This bracket carries the left side of a robot's 5 kg chest screen and holds the chest panel around it. 60 a year; a mirrored one serves the right.

Datum: floor midway between the wheels; x forward, y left, z up.
- Frame post: 25 mm square, centred on x 35, outer face at y 107.5, M5 threads at z 620 and 1,000.
- Crossbar: behind the post, front face at x 22.5, from z 785 to 815, reaching out to y 170.
- Screen: leans back 8°. Its flat back has M4 threads at (116, 124, 662) and (69, 124, 999).
- Chest panel: two blocks with M4 threads facing backward, their rear faces at (160, 124, 484) and (26, 124, 1,166). The panel is lined up by its seams, up to 1 mm off.

Stay between y 107 and 140. All screws for screen and panel must be reached from behind. Allow some fore-and-aft setting at the post. A visitor may press a corner of the screen with 100 N.

Everything lies just outboard of the post, so one sheet can reach it all: 2 mm aluminium 5052, laser cut and bent, without tooling.

The web lies flat on the post's outer face and carries screen and pushes in its own plane, where it is stiff. Two horizontal slots, 9 × 5.5, let it be set 2 mm forward, or 1.5 mm back, where the web meets the crossbar.

A flange, 368 long and bent outward, lies against the screen's back at its 8° lean, with 4.5 mm holes. A corner push of 100 N acts 15.5 from the web. Taken over 40 mm of flange, that is 1,550 / 26.7 = 58 MPa, about a third of the yield.

Above and below the screen the web runs out to two upright tabs, 16 high, for the chest panel's blocks. They face straight backward rather than along the lean, as the blocks do. Their 6 mm holes let the seams set the panel.

The model, in FreeCAD:

```python
"""Left screen bracket."""

import math
import FreeCAD as App
import Part
from FreeCAD import Vector

WALL = 3  # formed ABS covers
CLEAR = {3: 3.4, 4: 4.5, 5: 5.5, 6: 6.6, 8: 9, 10: 11}
FLOAT_D = 6  # under an M4 flange screw, so that a cover is set by its seams
SIDES = (-1, 1)  # lower, upper
SCREEN_X, SCREEN_Z, SCREEN_LEAN = 126, 835, 8  # middle of the chest panel's opening for the screen, at its front face
POST_X = 35
POST_Y = 95
TUBE = 25
GLASS, SCREEN_BODY, SCREEN_SCREWS = (324, 604, 3), (318, 556, 28), (124, 170)
SCREEN_BACK = -WALL - GLASS[2] - SCREEN_BODY[2]
BRACKET_T = 2
BRACKET_BOLT_Z = (620, 1000)
CHEST_SCREWS, CHEST_SCREW_Y, CHEST_TAB = [(160, 484), (26, 1166)], 124, 16


def drill(d, depth, place, down):
    """A hole down from a place."""
    return Part.makeCylinder(d / 2, depth, place, down)


def line(a, b):
    return Part.LineSegment(a, b).toShape()


def arc(a, b, c):
    return Part.Arc(a, b, c).toShape()


def bent(points, t):
    """The section of a sheet with one square bend, along its middle line; the inside radius is one thickness."""
    a, corner, b = points
    u = (a - corner).normalize()
    v = (b - corner).normalize()
    center = corner + (u + v) * (1.5 * t)
    middle = (u + v) * math.sqrt(0.5)
    return Part.Face(Part.Wire([
        line(a - v * (t / 2), center - v * (2 * t)),
        arc(center - v * (2 * t), center - middle * (2 * t), center - u * (2 * t)),
        line(center - u * (2 * t), b - u * (t / 2)),
        line(b - u * (t / 2), b + u * (t / 2)),
        line(b + u * (t / 2), center - u * t),
        arc(center - u * t, center - middle * t, center - v * t),
        line(center - v * t, a + v * (t / 2)),
        line(a + v * (t / 2), a - v * (t / 2)),
    ]))


def slot(length, d, x, y, z):
    """The outline of a slot along x, facing y."""
    r = d / 2
    s = length / 2 - r
    return Part.Face(Part.Wire([
        line(Vector(x - s, y, z - r), Vector(x + s, y, z - r)),
        arc(Vector(x + s, y, z - r), Vector(x + s + r, y, z), Vector(x + s, y, z + r)),
        line(Vector(x + s, y, z + r), Vector(x - s, y, z + r)),
        arc(Vector(x - s, y, z + r), Vector(x - s - r, y, z), Vector(x - s, y, z - r)),
    ]))


lean = math.radians(SCREEN_LEAN)
SCREEN = App.Placement(
    Vector(SCREEN_X, 0, SCREEN_Z),
    App.Rotation(Vector(0, 1, 0), Vector(-math.sin(lean), 0, math.cos(lean)), Vector(math.cos(lean), 0, math.sin(lean)), "ZXY"),
)


def make_left_screen_bracket():
    """Built on the screen's plane: its origin is at (126, 0, 835) from the brief's datum, x to the left, y up the screen, z out of its front. Its flange and its two tabs face backward, so that screen and chest panel are unscrewed through the back."""
    t, web, half = BRACKET_T, POST_Y + TUBE / 2, CHEST_TAB / 2
    to_screen = SCREEN.inverse()
    flat = lambda x, z: to_screen.multVec(Vector(x, web, z))
    edge = SCREEN_BACK - 2 * t - 2
    (low_x, low_z), (high_x, high_z) = CHEST_SCREWS
    roots = (low_x - 4 * t, high_x + 3 * t)

    points = [flat(24, 585), flat(roots[0] - 16, low_z - half), flat(roots[0], low_z - half), flat(roots[0], low_z + half),
              Vector(web, -312, edge), Vector(web, 300, edge),
              flat(roots[1] + 12, high_z + half - 2), flat(roots[1], high_z + half), flat(roots[1], high_z - half), flat(24, high_z - 50 - 166 + 166)]
    bracket = Part.Face(Part.makePolygon(points + points[:1])).extrude(Vector(t, 0, 0))
    corners = [e for e in bracket.Edges if e.Length < t + 0.1 and abs(e.CenterOfMass.y) < 320]
    bracket = bracket.makeFillet(4, corners)
    for z in BRACKET_BOLT_Z:
        hole = slot(9, CLEAR[5], POST_X, web, z).extrude(Vector(0, t, 0))
        bracket = bracket.cut(hole.transformed(to_screen.toMatrix()))

    length = SCREEN_SCREWS[1] + 14
    flange = bent([Vector(web + t / 2, -length, edge - 1), Vector(web + t / 2, -length, SCREEN_BACK - t / 2),
                   Vector(SCREEN_SCREWS[0] + 10, -length, SCREEN_BACK - t / 2)], t).extrude(Vector(0, 2 * length, 0))
    for side in SIDES:
        flange = flange.cut(drill(CLEAR[4], t, Vector(SCREEN_SCREWS[0], side * SCREEN_SCREWS[1], SCREEN_BACK), Vector(0, 0, -1)))
    bracket = bracket.fuse(flange).removeSplitter()

    for (x, z), root in zip(CHEST_SCREWS, roots):
        tab = bent([Vector(root, web + t / 2, z - half), Vector(x - t / 2, web + t / 2, z - half),
                    Vector(x - t / 2, CHEST_SCREW_Y + 10, z - half)], t).extrude(Vector(0, 0, 2 * half))
        tab = tab.cut(drill(FLOAT_D, t, Vector(x, CHEST_SCREW_Y, z), Vector(-1, 0, 0)))
        bracket = bracket.fuse(tab.transformed(to_screen.toMatrix())).removeSplitter()
    return bracket


result = make_left_screen_bracket()
Part.show(result)
```
